Cools three mains semiconductors in a fan-blown power supply, and carries a sleeved cable past them. Datum: x right of the case's centre, y back from its front, z up from the circuit board; mm.

- Devices: 5.3, 4 and 2 W, backs on a plane at x -24, bodies towards the centre, 5 thick, tops at z 25.2 or lower. M3 x 10 screws at z 19.15, y 58, 77.8 and 94.5.
- Board: two M3 screws from below at x -26.5, y 52 and 81.5; one earths the part.
- Cover: flat underside at z 33.1. A pad 50 x 9, 1 thick, goes between and is to be pressed to 0.8.
- Cable sleeve 4.4 across, along y, centre x -21.75, z 29.8, laid in from above.
- Room: x -37 to -17, y 46 to 110.
- Air flows along y.
- 20,000 a year.

Air runs along y and so does the cable, so one constant section serves both. That makes it an extrusion: 6063-T6, sawn to 56 mm, drilled and tapped.

A spine 5 mm thick stands behind the devices. It gives their screws 5 mm of thread and leaves 1 mm beside the M3 holes that come up from the board. Six fins, 1.9 thick, reach 7 mm towards the wall. The holes for the device screws come out midway between two of them.

The top is at z 32.3, which presses the pad to 0.8. At 3 W/mK the pad adds 0.0008/(3 x 0.00045) = 0.6 K/W on the way to the cover.

On the devices' side a ledge starts at z 26.15, 1 mm above them. It holds a round-bottomed trough 4.5 wide, with 1.4 mm of metal under it and on its inner side and the spine on the other. The trough is open at the top, so the sleeve is laid in from above.

The model, in OpenSCAD:

```openscad
// Input sink. Stands on z = 0, the top of the main board.

$fn = 96;
eps = 0.01;

HEIGHT = 41;
CASE_T = 0.8;
RECESS_DEPTH = 1.5;
SEAT_H = 4;
M3 = 3;
CSK_HOLE = 3.6;
BOARD_T = 1.6;
BOARD_Z = SEAT_H;
BOARD_TOP = BOARD_Z + BOARD_T;
SPINE = 5;
FIN_T = 1.9;
FIN_X = 36;
FIN_PITCH = 5.2;
FINS = 6;
FOOT_DEPTH = 7.2;
SINK_H = HEIGHT - CASE_T - RECESS_DEPTH - BOARD_TOP;
DEVICE_Z = 3.5 * FIN_PITCH + FIN_T / 2;  // the devices' screws come out between two fins
LEDGE_Z = DEVICE_Z + 7;
MAINS_FACE = 24;
INPUT_Y = [58, 77.8, 94.5];
FOOT_Y = [52, 81.5];
PAD_GAP = 0.8;
INPUT_ENDS = [47, 103];
TROUGH_W = 4.5;
TROUGH_T = 1.4;
LOOM_X = TROUGH_W / 2 - MAINS_FACE;
LOOM_Z = LEDGE_Z + TROUGH_T + TROUGH_W / 2;

front = INPUT_ENDS[0];
rear = INPUT_ENDS[1];
height = SINK_H - PAD_GAP;
fillet = 0.5;

module profile() {
    polygon([
        // spine and fins, from the foot up to the top of the face
        [-MAINS_FACE, 0],
        [-MAINS_FACE - SPINE, 0],
        for (i = [1:FINS])
            let (z = min(i * FIN_PITCH, height - FIN_T))
                each [
                    [-MAINS_FACE - SPINE, z],
                    [-FIN_X, z],
                    [-FIN_X, z + FIN_T],
                    [-MAINS_FACE - SPINE, z + FIN_T],
                ],
        [-MAINS_FACE, height],
        // the loom's trough
        for (a = [180:360 / $fn:360])
            [LOOM_X + TROUGH_W / 2 * cos(a), LOOM_Z + TROUGH_W / 2 * sin(a)],
        [TROUGH_W - MAINS_FACE, height - 1],
        [TROUGH_W + TROUGH_T - MAINS_FACE, height - 1],
        [TROUGH_W + TROUGH_T - MAINS_FACE, LEDGE_Z],
        [-MAINS_FACE, LEDGE_Z],
    ]);
}

// rounds the inner corners, then the outer ones
module rounded(r) {
    offset(r = r) offset(delta = -r)
        offset(r = -r) offset(delta = r)
            children();
}

// countersunk screw hole, from the origin up
module csk_hole(depth) {
    translate([0, 0, -eps]) {
        cylinder(d = M3, h = depth + eps);
        cylinder(d1 = CSK_HOLE + 2 * eps, d2 = 0, h = CSK_HOLE / 2 + eps);
    }
}

// ends at the back of the spine, and breaks through only between the fillets of the fins
module device_hole() {
    csk_hole(SPINE);
    intersection() {
        cylinder(d = M3, h = SPINE + eps);
        cube([FIN_PITCH - FIN_T - 2 * fillet + 2 * eps, 2 * M3, 3 * SPINE], center = true);
    }
}

difference() {
    translate([0, rear, 0])
        rotate([90, 0, 0])
            linear_extrude(rear - front)
                rounded(fillet) profile();

    // device screws, right through the spine; the countersinks keep burrs off the devices' backs
    for (y = INPUT_Y)
        translate([-MAINS_FACE, y, DEVICE_Z])
            rotate([0, -90, 0])
                device_hole();

    // blind foot screws, from below
    for (y = FOOT_Y)
        translate([-MAINS_FACE - SPINE / 2, y, 0]) {
            csk_hole(FOOT_DEPTH);
            translate([0, 0, -eps])
                cylinder(d = 2.5, h = FOOT_DEPTH + 1.5 + eps);
        }
}
```
